This is one half of a toy robot's foot, the side at negative x. Both feet use the same one, so 200,000 a year. Zero is the floor under the ankle in the seam, y backward, z up.

Inside sits a gearbox, out to x = -16.5 and down to z = 1 near the wheels. Its motor's terminals stand out further, to x = -18.2, and two 0.9 mm wires run from them up into the leg, beside the link. Its ears, 2.8 thick and centred on the seam, have 4.4 mm holes at (-13.4, 17) and (48.4, 12); 2.3 mm screws come from the other half. The 22 mm wheels stand at y = 33, x = 7.4 to 12.4 each side, and the 10 mm rollers at y = -23, x = 7 to 10.6.

Three steel pins cross the foot: ankle, 3 x 48 at (0, 29); link, 2 x 16 at (12, 29); rollers, 2 x 30 at (-23, 5). The leg's bearing starts at x = -20.6. The link, 3.2 thick, has a hub that reaches x = -4.4 in one foot and 4.4 in the other; it leaves upward and swings ±10°. A child may pull the foot with 90 N.

The foot is loaded into this half, so it holds the pins tight. I mould it in ABS with a 1.6 mm wall. It is 92 mm long, 21.3 mm from the seam at its widest, and its sole is 1.5 mm off the floor.

The ankle pin sits in a 7 mm boss with a 2.98 mm bore, gripped over 2.8 mm. Half of a 90 N pull gives 45 / (3 x 2.8) = 5.4 MPa there. A tapered lead-in guides the pin from inside. The 2 mm pins have 1.98 mm seats in bosses of their own.

Each screw boss has a shoulder at x = -1.4 and a slim 4.2 mm end that passes through the gearbox's ear into the other half. It locates the gearbox and both halves together.

The sole has a window for the rollers and a longer one from y = 16.5 to 42, since the gearbox reaches into the sole's thickness ahead of the wheels and below it between them. A slot behind the ankle lets the link and the motor's wires out.

CAD program (build123d, mm):

```python
"""Foot shell."""

import math
from bisect import bisect
from collections import namedtuple
from functools import cache
from itertools import accumulate
from build123d import *

SAGITTAL = Plane.YZ  # u = y, v = z, w = x
LENGTHWISE = Plane((0, 0, 0), (0, 0, 1), (-1, 0, 0))  # u = z, v = y, w = -x
OUTER, INNER = 1, -1
FAR = 70  # beyond every skin
Form = namedtuple("Form", "on rows start end crest square", defaults=(None, None))
LIMB_WALL = 1.6
DRAFT, SKIN_DRAFT = 0.6, 1.5
SNUG = 0.1  # each side of a trapped piece
STEEL_TIGHT = 0.02
SCRIBE, SCRIBE_DEEP = 0.9, 0.55  # panel lines
Fixing = namedtuple("Fixing", "d length head pilot clear boss well floor")
SMALL = Fixing(2.3, 6, 4.4, 1.8, 2.5, 4.2, 4.9, 1.3)
Screwed = namedtuple("Screwed", "on side fixing at level pilot")  # side: where the head is; level: w of the well's end; pilot: its depth
WELL_WALL, SPIGOT = 1.15, 1  # a boss enters its well's tube, which locates the halves
ANKLE_Z = 29
LINK_Y = 12
HEAD_R = 42
ANKLE_PIN_D = 3
ANKLE_GRIP_X = 17.5
ANKLE_BOSS = (17.2, 20.3, 7)
LINK_HUB = 4.4
SOLE_Z = 1.5
FOOT = Form(LENGTHWISE, ((-20, SOLE_Z, 27.5, 20.8, 20.8, 2.4), (-13, SOLE_Z, 32, 21.2, 21.2, 2.6), (-6, SOLE_Z, 36, 21.3, 21.3, 2.9), (6, SOLE_Z, 37.5, 21.3, 21.3, 3), (16, SOLE_Z, 35, 21.3, 21.3, 3),
                         (26, SOLE_Z, 28.5, 20.8, 20.8, 3), (34, SOLE_Z, 27, 20.3, 20.3, 3.2), (43, SOLE_Z, 26, 19.5, 19.5, 3.2)), (17, 2.3), (12, 3), 10, 5)
TOE_LINE = ((-39, 13), (-30, 14), (-21, 17.5), (-14, 23.5))
FOOT_SLOT, FOOT_SLOT_HALF = (3.5, 16), 5
PIN_D = 2
CASE_FLANGE = 1.4
FOOT_SCREWS = [Screwed(SAGITTAL, OUTER, SMALL, at, CASE_FLANGE, pilot) for at, pilot in (((-13.4, 17), 18), ((48.4, 12), 15))]
ROLLER_D = 10
ROLLER_Y = -23
PINS = {"Link": 16, "Roller": 30, "First": 20, "Second": 12}  # their lengths
SOLE_WINDOWS = (((16.5, 42), 13), ((-28.3, -17.7), 11))


def tan(degrees):
    return math.tan(math.radians(degrees))


def polar(r, degrees):
    return r * math.cos(math.radians(degrees)), r * math.sin(math.radians(degrees))


def cone(on, at, d, w0, w1, draft=0.0):
    """A round post or hole, d across at w0, that widens by draft toward w1."""
    seat = Plane(on.from_local_coords((*at, w0)), on.x_dir, on.z_dir * math.copysign(1, w1 - w0))
    high = abs(w1 - w0)
    return Solid.make_cone(d / 2, d / 2 + high * tan(draft), high, seat) if draft else Solid.make_cylinder(d / 2, high, seat)


def prism(on, outline, w0, w1, draft=0.0, r=0.0, grow=0.0):
    """A pad or pocket with this outline at w0, its corners rounded by r, that widens by draft toward w1."""
    wire = Wire.make_polygon([(u, v, 0) for u, v in outline])
    wire = wire.fillet_2d(r, wire.vertices()) if r else wire
    grow += max(abs(w1 - w0) * tan(draft), 0)
    face = Face(wire.offset_2d(grow, Kind.ARC if r else Kind.INTERSECTION) if grow else wire)
    wide, narrow = (w1, w0) if draft > 0 else (w0, w1)
    face = face if face.normal_at().Z * (narrow - wide) > 0 else -face
    way = Vector(0, 0, narrow - wide)
    solid = Solid.extrude_taper(face, way, abs(draft)) if draft else Solid.extrude(face, way)
    return on.offset(wide).location * (solid if solid.center().Z * way.Z > 0 else solid.mirror(Plane.XY))


def slab(on, us, vs, w0, w1, draft=0.0, r=0.0):
    """A rectangular rib, pad or pocket between us and between vs."""
    return prism(on, [(us[0], vs[0]), (us[1], vs[0]), (us[1], vs[1]), (us[0], vs[1])], w0, w1, draft, r)


def stroke(points, width):
    """The outline of a line of this width along points."""
    spots = [Vector(*p) for p in points]
    ways = [(b - a).normalized() for a, b in zip(spots, spots[1:])]
    turns = [(a + b) / (1 + a.dot(b)) * (width / 2) for a, b in zip([ways[0], *ways], [*ways, ways[-1]])]
    return [(p.X - s * t.Y, p.Y + s * t.X) for s in (1, -1) for p, t in list(zip(spots, turns))[::s]]


def beyond(on, side, w=0.0):
    """All that lies past w on that side of a parting plane."""
    return slab(on, (-300, 300), (-300, 300), w, side * 300)


@cache
def profile_of(form):
    """A form's rows with its domed ends, closely spaced on curves that never overshoot them."""
    def domed(row, depth, power):
        v, u0, u1, high, low, n = row
        u = (u0 + u1) / 2 if form.crest is None else form.crest
        return [(v + depth * (1 - f ** power) ** (1 / power), u + (u0 - u) * f, u + (u1 - u) * f, high * f, low * f, n) for f in (0.99, 0.96, 0.9, 0.8, 0.7, 0.6, 0.5, 0.4, 0.3, 0.2)]

    rows = [*(domed(form.rows[0], -form.start[0], form.start[1])[::-1] if form.start else ()), *form.rows, *domed(form.rows[-1], *form.end)]
    steps = [math.hypot(b[0] - a[0], max(abs(q - p) for p, q in zip(a[1:5], b[1:5]))) for a, b in zip(rows, rows[1:])]
    rates = [[(q - p) / h for p, q in zip(a, b)] for a, b, h in zip(rows, rows[1:], steps)]
    slopes = [rates[0], *([2 * p * q / (p + q) if p * q > 0 else 0 for p, q in zip(a, b)] for a, b in zip(rates, rates[1:])), rates[-1]]
    run, out = [0, *accumulate(steps)], []
    for i in range(601):
        k = min(bisect(run, s := run[-1] * i / 600), len(steps)) - 1
        t, h = (s - run[k]) / steps[k], steps[k]
        out.append([(1 + 2 * t) * (1 - t) ** 2 * a + t * (1 - t) ** 2 * h * p + t * t * (3 - 2 * t) * b + t * t * (t - 1) * h * q for a, b, p, q in zip(rows[k], rows[k + 1], slopes[k], slopes[k + 1])])
    return out


def section(form, side, row, sunk, slope, tilt):
    """Half a cross-section. It starts sunk under the parting and leans in by slope, the draft; tilt is the draft of an end face."""
    v, u0, u1, high, low, n = row
    crest = (u0 + u1) / 2 if form.crest is None else form.crest
    high = (high if side > 0 else low) + sunk
    lean = min(slope * high, 0.3 * (crest - u0))
    fine = []
    for k in range(201):
        reach, power = (u1 - crest, n) if k <= 100 else (u0 - crest, form.square or n)
        across, rise = (abs(round(c, 9)) ** (2 / power) for c in polar(1, 0.9 * k))
        fine.append(Vector(crest + (reach - math.copysign(lean * rise, reach)) * across, v + tilt * high * rise, side * (high * rise - sunk)))
    run = [0, *accumulate((b - a).length for a, b in zip(fine, fine[1:]))]
    spots = [(bisect(run, s := run[-1] * k / 14) - 1, s) for k in range(1, 14)]
    points = [fine[0], *(fine[i] + (fine[i + 1] - fine[i]) * ((s - run[i]) / (run[i + 1] - run[i])) for i, s in spots), fine[-1]]
    ways = [Vector(-lean, way * tilt * high, way * side * high).normalized() * (run[-1] / 14) for way in (1, -1)]
    return form.on.location * Wire([Edge.make_spline(points, ways, parameters=list(range(15)), scale=False), Edge.make_line(fine[-1], fine[0])])


@cache
def skin(form, side, inset=0.0):
    """The half of a form on that side, inset deep under its surface. It reaches a little past the parting."""
    fine = profile_of(form)
    first, last = fine[0][0], fine[-1][0]
    rows = []
    for row in fine[::20 if len(form.rows) > 4 else 30]:
        v = row[0] + inset * (first + last - 2 * row[0]) / (last - first)
        near = [(r, math.sqrt(max(inset ** 2 - (r[0] - v) ** 2, 0))) for r in fine if abs(r[0] - v) <= abs(inset) + 1e-6]
        sizes = [s * (min(s * r[i] - t for r, t in near) if inset > 0 else max(s * r[i] + t for r, t in near)) for i, s in ((1, -1), (2, 1), (3, 1), (4, 1))]
        rows.append((v, *sizes, row[5]))
    pairs = zip([rows[0], *rows], [*rows[1:], rows[-1]])
    steep = [min(math.hypot(1, max(abs(b[1] - a[1]), abs(b[2] - a[2])) / (b[0] - a[0])), 4) for a, b in pairs]
    tilts = [tan(1), *[0] * (len(rows) - 2), -tan(1)]
    return Solid.make_loft([section(form, side, row, 0.4 + abs(inset) / 4, tan(SKIN_DRAFT) * s, tilt) for row, s, tilt in zip(rows, steep, tilts)])


def clipped(solids, on, side, *bodies):
    """Ribs and posts on that side of the parting, cut off where they leave these bodies."""
    outside = beyond(on, side).cut(*bodies)
    return [solid.cut(outside) for solid in solids]


def scribed(on, lines, side, under, width=SCRIBE, start=2, draft=0.0):
    """Grooves along lines in the skin on that side, down to the body under it."""
    return [prism(on, stroke(line, width), side * start, side * HEAD_R, draft).cut(under) for line in lines]


def tube(s):
    """The tube round a screw's well."""
    return cone(s.on, s.at, s.fixing.well + 2 * WELL_WALL, s.level, s.side * FAR, DRAFT)


def seat(s):
    return s.level + s.side * (SPIGOT + s.fixing.floor)


def well(s):
    return cone(s.on, s.at, s.fixing.well, seat(s), s.side * FAR, DRAFT)


def well_holes(s):
    """A well, its screw's hole and the socket that takes the boss."""
    return [well(s), cone(s.on, s.at, s.fixing.clear, s.level, seat(s) + s.side), cone(s.on, s.at, s.fixing.boss + 2 * SNUG, s.level - s.side, s.level + s.side * SPIGOT)]


def pilot_hole(on, at, mouth, end, fixing=SMALL):
    return cone(on, at, fixing.pilot + 0.05, mouth - math.copysign(1, end - mouth), end, -DRAFT)


def pilot(s):
    tip = s.level + s.side * SPIGOT
    return pilot_hole(s.on, s.at, tip, tip - s.side * s.pilot, s.fixing)


def stepped_boss(s, gap, step=1.0):
    """A boss whose slim end carries an eye, gap thick, between its shoulder and the well's tube."""
    shoulder = s.level - s.side * gap
    return [cone(s.on, s.at, s.fixing.boss - 0.04, s.level + s.side * SPIGOT, shoulder - s.side, DRAFT), cone(s.on, s.at, s.fixing.boss + 2 * step, shoulder, -s.side * FAR, DRAFT)]


FOOT_PINS = ((LINK_Y, ANKLE_Z), (ROLLER_Y, ROLLER_D / 2))


def foot_body(side, inset=0.0):
    return skin(FOOT, -side, inset)


def foot_openings(side, grow=0.0):
    """The link's slot, and the windows of wheels and rollers in the sole."""
    spots = [(FOOT_SLOT, (32, 45), FOOT_SLOT_HALF), *((ys, (-2, 5.5), half) for ys, half in SOLE_WINDOWS)]
    return [slab(SAGITTAL, (ys[0] - grow, ys[1] + grow), zs, side * (half + grow), -side, DRAFT) for ys, zs, half in spots]


def ankle_lead_in(side, grow=0.0):
    """It leads the ankle pin from inside the foot into its tight seat."""
    return cone(SAGITTAL, (0, ANKLE_Z), ANKLE_PIN_D - STEEL_TIGHT + 2 * grow, side * ANKLE_GRIP_X, side * 7, 3)


side = INNER

inner, outer, d = ANKLE_BOSS
with BuildPart() as half:
    add(foot_body(side).cut(foot_body(side, LIMB_WALL)))
    add(beyond(SAGITTAL, side), mode=Mode.INTERSECT)
    add(scribed(SAGITTAL, [TOE_LINE], side, foot_body(side, SCRIBE_DEEP), start=-1), mode=Mode.SUBTRACT)
    add(foot_openings(side), mode=Mode.SUBTRACT)
    posts = list(map(tube, FOOT_SCREWS)) if side == OUTER else [post for s in FOOT_SCREWS for post in stepped_boss(s, 2 * CASE_FLANGE)]
    pin_bosses = [cone(SAGITTAL, at, 4.2, side * x, side * FAR, DRAFT) for at, x in zip(FOOT_PINS, (LINK_HUB + 0.2, SOLE_WINDOWS[1][1] - 0.2))]
    add(clipped(posts + pin_bosses, SAGITTAL, side, foot_body(side, LIMB_WALL / 2)))
    add(cone(SAGITTAL, (0, ANKLE_Z), d, side * outer, side * 8, 1).cut(foot_body(side, LIMB_WALL / 2) & beyond(SAGITTAL, -side, side * inner)))
    add([cone(SAGITTAL, (0, ANKLE_Z), ANKLE_PIN_D - STEEL_TIGHT, side * (outer + 1), side * ANKLE_GRIP_X), ankle_lead_in(side)], mode=Mode.SUBTRACT)
    add([cone(SAGITTAL, at, PIN_D - STEEL_TIGHT if side == INNER else PIN_D + SNUG, 0, side * (PINS[pin] / 2 + 0.2)) for at, pin in zip(FOOT_PINS, PINS)], mode=Mode.SUBTRACT)
    add([hole for s in FOOT_SCREWS for hole in well_holes(s)] if side == OUTER else list(map(pilot, FOOT_SCREWS)), mode=Mode.SUBTRACT)

result = half.part
```
